- Cover that keeps carton dust and dropped goods off the guide rail of a robot track. Datum: floor and the track's middle.
- Track sections are 3,150 mm long, and covers follow one another end to end.
- It is held on the beam's outer face, at x = 550, where M6 holes lie at z = 220, 400 and 1,200 mm to each side of the section's middle.
- The rail lies between x = 457 and 503.
- A carriage plate moves below: edge at x = 546, screw heads up to z = 397.
- The carriage's upper part passes the cover's inner side, out to x = 379.
- It carries only its own weight; nobody steps on it.
- 480 a year.

At 480 a year a plain angle, cut by laser and folded once, keeps each cover cheap. It is DC01, 2 mm thick and painted.

The carriage sets the section. The upright leg lies on the beam and rises to z = 403, so the underside of the top is at 401, 4 mm over the moving screw heads. The top reaches inward to x = 385, past the rail, and stops 6 mm short of the carriage's upper part.

The top is a free shelf 167 mm wide, so sag matters: its own weight, bending both legs above the screws, lowers the edge by about 0.6 mm of the 4 available. A foot on it would push it into the carriage's way.

Each cover is 3,148 mm long, which leaves 2 mm at a joint. The four holes are 7 mm for M6, to take up the spread of positions along the beam.

The part in CadQuery (millimetres):

```python
"""Track cover."""

import cadquery as cq

CLEAR = {3: 3.4, 4: 4.5, 5: 5.5, 6: 6.6, 8: 9, 10: 11, 12: 13.5, 16: 17.5, 20: 22, 24: 26}  # ISO 273 medium
EDGE_BREAK = 0.3  # cut edges that a hand or a cable meets are brushed or ground off so far

MODULE = 3150
BEAM_WIDE = 150
BEAM_X = 475
BEAM_OUT = BEAM_X + BEAM_WIDE / 2
COVER_SHEET, COVER_IN, COVER_Z = 2, 385, (150, 403)
BEND = 3
COVER_SCREWS = [(y, 0) for y in (-1200, -400, 400, 1200)]
SCREW_Z = 220

x = BEAM_OUT + COVER_SHEET
bottom, top = COVER_Z
bend_x, bend_z = BEAM_OUT - BEND, top - COVER_SHEET - BEND

cover = (
    cq.Workplane("XZ")
    .moveTo(x, bottom)
    .lineTo(x, bend_z)
    .tangentArcPoint((bend_x, top), relative=False)
    .lineTo(COVER_IN, top)
    .lineTo(COVER_IN, top - COVER_SHEET)
    .lineTo(bend_x, top - COVER_SHEET)
    .threePointArc(
        (bend_x + BEND * 0.5**0.5, bend_z + BEND * 0.5**0.5),
        (BEAM_OUT, bend_z),
    )
    .lineTo(BEAM_OUT, bottom)
    .close()
    .extrude(MODULE / 2 - 1, both=True)
)

# The cut edges along the sheet's skins, without the short ones across its thickness
cover = (
    cover.faces("<Y or >Y or <Z or <X")
    .edges()
    .filter(lambda e: e.Length() > 1.5 * COVER_SHEET)
    .chamfer(EDGE_BREAK)
)

screw_holes = (
    cq.Workplane("YZ", origin=(BEAM_OUT, 0, SCREW_Z))
    .pushPoints(COVER_SCREWS)
    .circle((CLEAR[6] + 0.4) / 2)
    .extrude(COVER_SHEET)
)

result = cover.cut(screw_holes)
```
